The wearer of a powered knee brace sets the amount of help by turning this control on the thigh, by feel and often with wet fingers.

It sits on a rotary encoder that comes through a flat lid, near a corner: the lid's lower edge is 13.9 mm from the encoder's axis and its side edge 14.6 mm, and both are rounded off by 5 mm. Heights are from the lid's outer face. A hexagon nut, 10 mm across flats, reaches 2 mm. A 7 mm threaded bush reaches 3.8 mm. The 6 mm shaft ends at 7.3 mm, and from 4.3 mm up it has one flat that leaves 4.5 mm.

The control must turn all round without rubbing on the lid, must not slip on the shaft, and must come off with a hand tool so that the encoder can be replaced. It should not catch on clothing. Outdoors, rain and sweat; 200 a year.

Fingers need diameter more than height, so the knob is 30 mm across and 9.5 mm thick, with a domed face that cloth slides over. It reaches 1.1 mm past the lid's lower edge and 0.4 mm past its side. There the rounding leaves over 5 mm open under the rim, where a hem drawn up the leg can catch, so try that with trousers over the brace before the first batch is turned. It is turned from 6061 bar and anodised; at 200 a year a mould would not pay. For wet fingers, 72 shallow grooves run over the dome to the edge of the rim.

It floats 0.4 mm above the lid. From below, a 13 mm bore, 2.2 mm deep, clears the nut's corners, and a 7.6 mm bore to 3.9 mm clears the bush. That leaves 3 mm of shaft to hold, exactly its flatted length, so I broach a matching flatted hole there. The flat carries the torque.

An M2.5 set screw from the rim, 5.3 mm up, presses on the flat near its middle and keeps the knob from pulling off. Its outer way is opened to 3 mm so that only the inner part is threaded. A chamfered eye in the top shows the shaft's end.

The part in FreeCAD (millimetres):

```python
"""Assist knob. Z counts up from its underside, which lies 0.4 above the lid's outer face."""

import math
import FreeCAD as App
import Part
from FreeCAD import Vector

PLAY = 0.05
LID_SKIN = 1.2
KNOB_D = 30
KNOB_T = 9.5
KNOB_GAP = 0.4
KNOB_GROOVES = 72
KNOB_DOME = [(KNOB_D / 2, 5.4), (11, 8.2), (6, KNOB_T)]
ENCODER_BUSH = 7
ENCODER_SHAFT = 6
ENCODER_FLAT = 4.5
ENCODER_L = 8.5
KNOB_BORES, KNOB_EYE, KNOB_SEAT = [(13, 2.2), (ENCODER_BUSH + 0.6, 3.9)], (6.2, 7.8), ENCODER_L - LID_SKIN - KNOB_GAP
KNOB_SCREW = (2.5, 5)
KNOB_SCREW_AT = 5.3


def flatted(d, flat, height):
    """A round with one flat, toward +X."""
    x = d / 2 - flat
    return Part.makeCylinder(d / 2, height).cut(Part.makeBox(d, d, height, Vector(x, -d / 2, 0)))


def knob_groove():
    """One groove of the knurl, its centre line in the XZ plane."""
    rim, crown, top = [Vector(r, 0, z) for r, z in KNOB_DOME]
    dome = Part.Arc(top, crown, rim).toShape()
    sweep = dome.LastParameter - dome.FirstParameter
    centre = dome.Curve.Center
    arm = (dome.valueAt(dome.FirstParameter + 0.08 * sweep) - centre) * (1 + 0.3 / dome.Curve.Radius)
    axis = Vector(0, 1, 0)
    circle = Part.Circle(centre + arm, axis.cross(arm), 0.5)
    face = Part.Face(Part.Wire(circle.toShape()))
    return face.revolve(centre, axis, math.degrees(0.92 * sweep) + 2)


def knob_profile():
    rim, crown, top = [Vector(r, 0, z) for r, z in KNOB_DOME]
    side = Part.makePolygon([Vector(0, 0, KNOB_T), Vector(0, 0, 0), Vector(KNOB_D / 2 - 0.4, 0, 0), Vector(KNOB_D / 2, 0, 0.4), rim])
    dome = Part.Arc(rim, crown, top).toShape()
    lid = Part.LineSegment(top, Vector(0, 0, KNOB_T)).toShape()
    return Part.Face(Part.Wire(side.Edges + [dome, lid]))


knob = knob_profile().revolve(Vector(0, 0, 0), Vector(0, 0, 1), 360)
for d, depth in KNOB_BORES:
    knob = knob.cut(Part.makeCylinder(d / 2, depth))

knob = knob.cut(flatted(ENCODER_SHAFT + PLAY, ENCODER_SHAFT - ENCODER_FLAT, KNOB_T))
knob = knob.cut(Part.makeCylinder(KNOB_EYE[0] / 2, KNOB_T - KNOB_SEAT, Vector(0, 0, KNOB_SEAT)))
lead = (KNOB_EYE[1] - KNOB_EYE[0]) / 2
knob = knob.cut(Part.makeCone(KNOB_EYE[0] / 2, KNOB_EYE[1] / 2, lead, Vector(0, 0, KNOB_T - lead)))

for d, x in [(3, KNOB_D / 4), (KNOB_SCREW[0], 1)]:
    knob = knob.cut(Part.makeCylinder(d / 2, KNOB_D / 2 + 1 - x, Vector(x, 0, KNOB_SCREW_AT), Vector(1, 0, 0)))

groove = knob_groove()
grooves = [groove.rotated(Vector(0, 0, 0), Vector(0, 0, 1), k * 360 / KNOB_GROOVES) for k in range(KNOB_GROOVES)]
knob = knob.cut(grooves)

result = knob
Part.show(result)
```
